Behind the spar of a drone's left wing, between two ribs 245 mm apart, the 0.8 mm plastic skins need something to keep them from buckling. In a 3 g pull-up the spar's bending shortens the upper skin by about 0.13% along the span. All places are measured from the leading edge. The chord is 311 mm at the inner rib and 276 mm at the outer, and the spar's 10 mm wide cap is centred at 38% of it. Just behind the cap the skins are 36 mm apart at the inner rib and 32 mm at the outer, and they close to about 5 mm at 93%. A servo lead of three 1.2 mm cores and a 2 mm switch lead run from rib to rib at 52%, near mid-height. They are laid in from below before the lower skin goes on. The part is glued to both skins, with about 0.2 mm left for the glue at each. Plan for 150 a year, as light as possible.

At 0.13% the skin carries about 2.7 MPa of compression. Left free from the spar cap to 93% of the chord, a width of 166 mm, it would buckle far below that. Over a panel 34 mm wide it holds about 4 MPa, so the part is a lattice of rigid foam with cells of that size.

There are five rows along the span, each with one cell ahead of the cables and three behind. The walls are 5 mm thick and the cell corners have a radius of 7.5 mm.

The leads get a groove 10 mm wide, open to the underside, with a round end just above mid-height. A full 5 mm wall stands on each side of it, so no cell breaks into it and the leads can't stray.

The core is milled from a block, since both faces follow the wing section and it tapers to under 5 mm at its rear edge. It ends at 93% of the chord, where the skins nearly meet.

The model, in CadQuery:

```python
"""Left middle rear core, where it lies in the drone: x runs aft from the nose, y from the middle toward the right wing, z up from the floor.

The wing's leading edge is at x = 603.6 at the inner rib (y = -545), and at x = 624.4 at the outer (y = -790).
"""

import math
import cadquery as cq

BOND = 0.14
PLY = 3
ROOT_Y, SEAM = 150, 0.07
WING = dict(start=ROOT_Y, lead=570, sweep=0.085, trail=938, rake=-0.058, level=320, dihedral=2, above=0.088, below=0.034)
UPPER_FOIL, LOWER_FOIL = (2.0, 0.72), (1.55, 0.42)  # slope of the straight rear part, and the share of the chord at which it begins
WING_RIBS_Y = (542, 790)
SPAR_AT = 0.38
CAP = (10, 1.5)
CABLE_AT = 0.52
CORE_SPAN, GROOVE_WIDTH = (WING_RIBS_Y[0] + PLY + 0.1, WING_RIBS_Y[1] - 0.1), 10
CORE_END, CORE_PLAY, CORE_CORNER, GROOVE_DROP, CELL, CELL_WALL = 0.93, 0.2, 7.5, 2, 43, 5


def about(middle, size):
    return middle - size / 2, middle + size / 2


def tan(degrees):
    return math.tan(math.radians(degrees))


def between(a, b, count):
    return [a + (b - a) * k / (count - 1) for k in range(count)]


def plan(foil, y):
    """Leading edge, trailing edge and level of the chord at this place of the span."""
    span = abs(y) - foil["start"]
    return foil["lead"] + foil["sweep"] * span, foil["trail"] + foil["rake"] * span, foil["level"] + tan(foil["dihedral"]) * span


def camber(u, side):
    slope, straight = UPPER_FOIL if side > 0 else LOWER_FOIL
    return slope * (1 - u - max(0, 1 - u / straight) ** 2 * (0.55 + 0.45 / (1 + u / 0.045)))


def skin_z(foil, x, y, side, out=0.0):
    """Height of the inside of the upper (1) or lower (-1) skin, or of a face so far outside it."""
    lead, trail, level = plan(foil, y)
    z = level + side * (SEAM + foil["above" if side > 0 else "below"] * (trail - lead) * camber((x - lead) / (trail - lead), side))
    if out:
        slopes = [(skin_z(foil, x + dx, y + dy, side) - z) / 0.05 for dx, dy in ((0.05, 0), (0, 0.05))]
        z += side * out * math.hypot(1, *slopes)
    return z


def chord_x(foil, y, share):
    lead, trail, _ = plan(foil, y)
    return lead + share * (trail - lead)


def mid_height(foil, x, y):
    return (skin_z(foil, x, y, 1) + skin_z(foil, x, y, -1)) / 2


def core_edges(y):
    """Front and rear edge of the core: it lies between spar cap and trailing edge."""
    return chord_x(WING, y, SPAR_AT) + CAP[0] / 2 + CORE_PLAY, chord_x(WING, y, CORE_END)


def core_section(y):
    x0, x1 = core_edges(y)
    runs = [t ** 1.5 for t in between(0, 1, 14)]
    xs = [x0 + (x1 - x0) * t for t in runs]
    top, bottom = [
        cq.Edge.makeSpline([cq.Vector(x, y, skin_z(WING, x, y, side, -BOND - 0.05)) for x in xs], parameters=runs)
        for side in (1, -1)
    ]
    return cq.Wire.assembleEdges([
        top,
        cq.Edge.makeLine(top.endPoint(), bottom.endPoint()),
        bottom,
        cq.Edge.makeLine(bottom.startPoint(), top.startPoint()),
    ])


def groove_line():
    """The middle of the round floor of the cable groove."""
    ends = CORE_SPAN[0] - GROOVE_WIDTH, CORE_SPAN[1] + GROOVE_WIDTH
    return [cq.Vector(x := chord_x(WING, y, CABLE_AT), y, mid_height(WING, x, y) - GROOVE_DROP) for y in ends]


def core_lanes(y):
    """Front and rear side of each cell across the core. They keep clear of the cable groove."""
    (front, rear), (before, behind) = core_edges(y), about(chord_x(WING, y, CABLE_AT), GROOVE_WIDTH)
    bands = [(front, before, 1), (behind, rear, 3)]
    walls = [between(start, end - CELL_WALL, count + 1) for start, end, count in bands]
    return [(a + CELL_WALL, b) for band in walls for a, b in zip(band, band[1:])]


def core_windows():
    """The corners of the cells."""
    y0, y1 = CORE_SPAN
    walls = between(y0, y1 - CELL_WALL, 1 + math.ceil((y1 - y0 - CELL_WALL) / (CELL + CELL_WALL)))
    rows = [(a + CELL_WALL, b) for a, b in zip(walls, walls[1:])]
    return [[(p, near), (q, near), (s, far), (r, far)] for near, far in rows for (p, q), (r, s) in zip(core_lanes(near), core_lanes(far))]


def core():
    """A lattice of rigid foam. Over its cells the skins hold about 4 MPa of compression; a 3 g pull-up puts 2.7 MPa on the upper one."""
    foam = cq.Workplane(obj=cq.Solid.makeLoft([core_section(y) for y in CORE_SPAN], True))

    a, b = groove_line()
    groove = (
        cq.Workplane(cq.Plane(a, (b - a).cross(cq.Vector(0, 0, 1)), a - b))
        .center(0, -20)
        .slot2D(40 + GROOVE_WIDTH, GROOVE_WIDTH, 90)
        .extrude(-(b - a).Length)
    )

    cells = cq.Workplane("XY")
    for corners in core_windows():
        cells = cells.polyline(corners).close()
    cells = cells.extrude(400).edges("|Z").fillet(CORE_CORNER)

    return foam.cut(groove).cut(cells)


result = core().mirror("XZ")
```
